A hand-worn device has a tiny slide switch on its circuit board, just inside the housing wall. This part lets a finger work it from outside.

Datum: centre of the switch body, on the board. x points out through the wall, y along it, z up.

- Switch body: 2.6 (x) × 6.7 × 1.4 mm high.
- Knob: reaches x = 2.8, 1.3 mm wide, from z = 0.3 to 1.1. Its centre moves from y = −0.75 to +0.75.
- Wall: x = 2.1 to 3.7. Its notch runs from y = −2.5 to +2.5 and is open upward from z = 0.
- A cover closes the notch at z = 3.1 and goes on last.
- The part must not fall out or leave the notch open at either end of travel.
- It must be easy to feel and push with a fingertip.
- Dry indoor use, 50 a year.

The part has to reach through the wall, yet go in without tools. I make it one piece that drops into the open notch from above, and the cover then shuts it in.

A neck 3.1 mm long rides in the 5 mm notch. With 1.5 mm of travel that leaves 0.2 mm at each end. Its pocket is open below and 1.4 mm wide, so it slips over the 1.3 mm knob with little lost motion. Sintering holds only about ±0.2 mm, so some pockets will come out too narrow: each part must be tried on a knob before it goes in, and its pocket filed to 1.4 mm where it binds.

Inside, a flange 8 mm long holds the part against pulling. It starts at z = 1.6, 0.2 mm above the switch body. Outside, the thumbpiece is 7 × 4 mm and still covers the notch by 0.25 mm at the end of travel. Four upright ribs, 0.5 mm proud, give the fingertip grip.

Sintered PA12 suits 50 small pieces with an undercut on both sides of the neck: no mould, and no supports to pick out.

CAD program (build123d, mm):

```python
"""Switch slider. Origin on the switch. Its neck rides in the wall's notch, between a flange and the ribbed thumbpiece, and sits over the switch's knob"""

from build123d import *

ADD, CUT = Mode.ADD, Mode.SUBTRACT
LOW = (Align.CENTER, Align.CENTER, Align.MIN)
PLAY = 0.2  # beside printed hubs and sliders
BASE_W = 70
WALL = 1.6
COVER_T = 1.2
BOARD_Z, BOARD_T = -5.3, 1  # underside of the main board
SWITCH_AT, SWITCH, SWITCH_KNOB, SWITCH_TRAVEL, SWITCH_WINDOW = (66.3, -6.5), (2.6, 6.7, 1.4), (1.5, 1.3, 0.8), 1.5, 5
THUMBPIECE, THUMBPIECE_RIBS, SLIDE_FLANGE = (1.3, 7, 4), 4, (1, 8)  # the switch's slider, outside and inside the wall
BOARD_TOP = BOARD_Z + BOARD_T
Z = Vector(0, 0, 1)


def about(middle, size):
    return middle - size / 2, middle + size / 2


def block(xs, ys, zs, mode=ADD):
    with Locations([tuple(sum(span) / 2 for span in (xs, ys, zs))]):
        Box(*(abs(b - a) for a, b in (xs, ys, zs)), mode=mode)


def round_bar(at, along, d, length, mode=ADD):
    with Locations(Plane(origin=at, z_dir=along).location):
        Cylinder(d / 2, length, align=LOW, mode=mode)


y, height = -SWITCH_TRAVEL / 2, -BOARD_TOP - COVER_T - PLAY
inside, outside = BASE_W - SWITCH_AT[0] - WALL - PLAY, BASE_W - SWITCH_AT[0] + PLAY
face, tall = outside + THUMBPIECE[0], about(height / 2, THUMBPIECE[2])
with BuildPart() as slider:
    block((outside, face), about(y, THUMBPIECE[1]), tall)
    for k in range(THUMBPIECE_RIBS):
        round_bar((face, y + (k + 0.5 - THUMBPIECE_RIBS / 2) * THUMBPIECE[1] / THUMBPIECE_RIBS, tall[0]), Z, 1, THUMBPIECE[2])
    block((inside, outside), about(y, SWITCH_WINDOW - SWITCH_TRAVEL - 2 * PLAY), (PLAY, height))
    block((inside - SLIDE_FLANGE[0], inside), about(y, SLIDE_FLANGE[1]), (SWITCH[2] + PLAY, height))
    block((inside, SWITCH[0] / 2 + SWITCH_KNOB[0] + PLAY), about(y, SWITCH_KNOB[1] + 0.1), (0, SWITCH[2]), CUT)

result = slider.part
```
